The transmitter's electronics housing needs a permanent plate with its type, range and wiring data. It goes on the outside of a cylinder 82 mm in diameter.

Take heights from the cylinder's middle and angles round its axis. Two M3 holes are already tapped at height 20, at 156° and 213°, 4.3 mm deep; the screws are M3 x 4. A cable boss below reaches up to height 4.5, and the screw cover begins at 43. The housing's neck ends at 129° and another boss begins at 285°.

Engine rooms are oily and hosed down, and the housing can reach 85 °C. The text must outlast the unit. There is no load beyond a wiping rag. We need 400 a year, one on each housing.

Oil, heat and wiping rule out a stuck label, so this is stainless 304 sheet, painted. At 0.5 mm it rolls easily to suit the housing's 41 mm radius and leaves the short M3 screws enough thread. It is cut by laser, which needs no die, and then rolled. Text printed on the paint would wear off under oily rags. So before rolling, the ground round the letters is etched 0.1 mm deep and filled with the paint, and the text stands in bare steel. The etcher works from artwork, so the model leaves the text out.

The plate is 30 mm high, from 5 to 35, so it clears both the cable boss and the screw cover. It runs from 150° to 253°, which gives about 74 mm of length for text and stays clear of neck and boss.

Two 3.4 mm holes match the tapped ones. They are not at the two ends: beyond the second screw about 29 mm of plate has no fixing and relies on its rolled curve to lie flat. If it were rolled too open, that end would lift. So it is rolled slightly tight, to an inside radius of 39 to 40 mm: the screws then draw it down, and the free end presses on the housing. The model shows it screwed down, at the housing's 41 mm radius.

CAD program (CadQuery, mm):

```python
"""Data plate. z runs along the housing's axis, and z = 0 is the plate's middle, at height 20 on the housing."""

import math
import cadquery as cq


def polar(r, angle, z=0):
    return (r * math.cos(math.radians(angle)), r * math.sin(math.radians(angle)), z)


TAG_T = 0.5  # the ground round the text is etched 0.1 deep and filled with paint
HEAD_D = 82
DATA_FROM = 150
DATA_TO = 253
DATA_W = 30
DATA_SCREWS = (156, 213)
radius = HEAD_D / 2  # as screwed down; it is rolled to 39 to 40, so that its free end presses on the housing
start = DATA_FROM
end = DATA_TO
width = DATA_W
screws = DATA_SCREWS

plate = (
    cq.Workplane("XZ")
    .moveTo(radius + TAG_T / 2, 0)
    .rect(TAG_T, width)
    .revolve(end - start, (0, 0, 0), (0, 1, 0))
    .rotate((0, 0, 0), (0, 0, 1), start)
)

for a in screws:
    face = cq.Plane(origin=polar(radius + TAG_T, a), xDir=(0, 0, 1), normal=polar(1, a))
    plate = plate.cut(cq.Workplane(face).circle(3.4 / 2).extrude(2, both=True))

result = plate
```
